Owners of a floor robot need a small hand tool to pull hair and fluff out of its brushes, whose bristles are about 6.5 mm long, and to lift strands wound tightly round a roller. It is stored loose in a tray under the robot's lid, 73.4 mm long and 17.4 mm wide at its mouth, 0.2 mm less each way at its floor, and 5 mm deep with corners of about 3.7 mm radius, and must drop in without force. It sees only finger loads, and must have no blade that a child could find. One goes with each robot, 300,000 a year.

A flat ABS moulding of 72 × 16 × 3 mm does both jobs and lies in the tray with 0.6 to 0.7 mm to spare all round.

One end is a comb. Five slots, 9 mm deep, reach past the 6.5 mm bristles to their roots. On the front, they and the teeth between them are 1.2 mm wide; at the back, the slots are 1.1 mm wide and the teeth 1.3 mm.

Near the other end a 4 mm slot runs out to the long edge at about 28°. It leaves a pointed hook that slips under wound hair and lifts it. Without a blade, the hair has to be pulled off or cut with scissors.

A recess 1.2 mm deep in the middle gives the fingers a hold and thins the handle to 1.8 mm. All features are open to one side or pass straight through, so a plain two-plate mould, parted on the flat back, is enough. With straight walls, though, the comb would shrink on to its cores and drag as it leaves them. So all walls have 1° of draft, which is 0.05 mm a side over the 3 mm: the outline narrows away from the back, and the slots and the recess widen.

The part in CadQuery (millimetres):

```python
"""Cleaning tool. A flat handle with a comb at one end and a hook for hair at the other."""

import math
import cadquery as cq

DRAFT = 1


def patch(width, height, r):
    return cq.Sketch().rect(width, height).vertices().fillet(r)


def slot(start, end, width):
    """A slot between the centres of its round ends, on the front of the tool."""
    (x0, y0), (x1, y1) = start, end
    return (
        cq.Workplane("XY", origin=((x0 + x1) / 2, (y0 + y1) / 2, 3))
        .slot2D(math.dist(start, end) + width, width, math.degrees(math.atan2(y1 - y0, x1 - x0)))
    )


# The mould parts on the back, z = 0, and all walls are drafted from there
tool = cq.Workplane("XY").placeSketch(patch(72, 16, r=3)).extrude(3, taper=DRAFT)

comb = (
    cq.Workplane("XY", origin=(-32, 0, 3))
    .rarray(1, 2.4, 1, 5)
    .rect(10, 1.2)
    .extrude(-3, taper=DRAFT)
)
hook = slot((18, 2), (31, 9), 4).extrude(-3, taper=DRAFT)
recess = (
    cq.Workplane("XY", origin=(-5, 0, 3))
    .placeSketch(patch(36, 11, r=2))
    .extrude(-1.2, taper=DRAFT)
)

result = tool.cut(comb).cut(hook).cut(recess)
```
